The owner of a small hobby servo has to read its type name while it is screwed into a model.
- It goes on the flat shoulder on top of a nylon case.
- The flat is 11.6 mm wide and 8.2 mm long, between the rounded edge of the case and a raised boss. The case's corners are rounded by about 0.8 mm.
- It must stay on when handled with greasy fingers, in dry use indoors and outdoors.
- It is applied by hand once the case is screwed together.
- 100,000 a year.

Printed paper would soak up grease, so I take self-adhesive PET film, 0.1 mm thick, and cut it on a steel-rule die.

At 10 x 5.8 mm it uses most of the flat and still leaves 0.8 mm at each side. A label set slightly askew by hand then doesn't ride up the rounded edge or the boss, where it would start to peel. The corners have a 0.8 mm radius, because a sharp corner is the first thing a finger lifts.

CAD program (build123d, mm):

```python
"""Label."""

from build123d import *

LABEL_W = 10
LABEL_L = 5.8
LABEL_R = 0.8
LABEL_T = 0.1

with BuildPart() as label:
    with BuildSketch():
        RectangleRounded(LABEL_W, LABEL_L, LABEL_R)
    extrude(amount=LABEL_T)

result = label.part
```
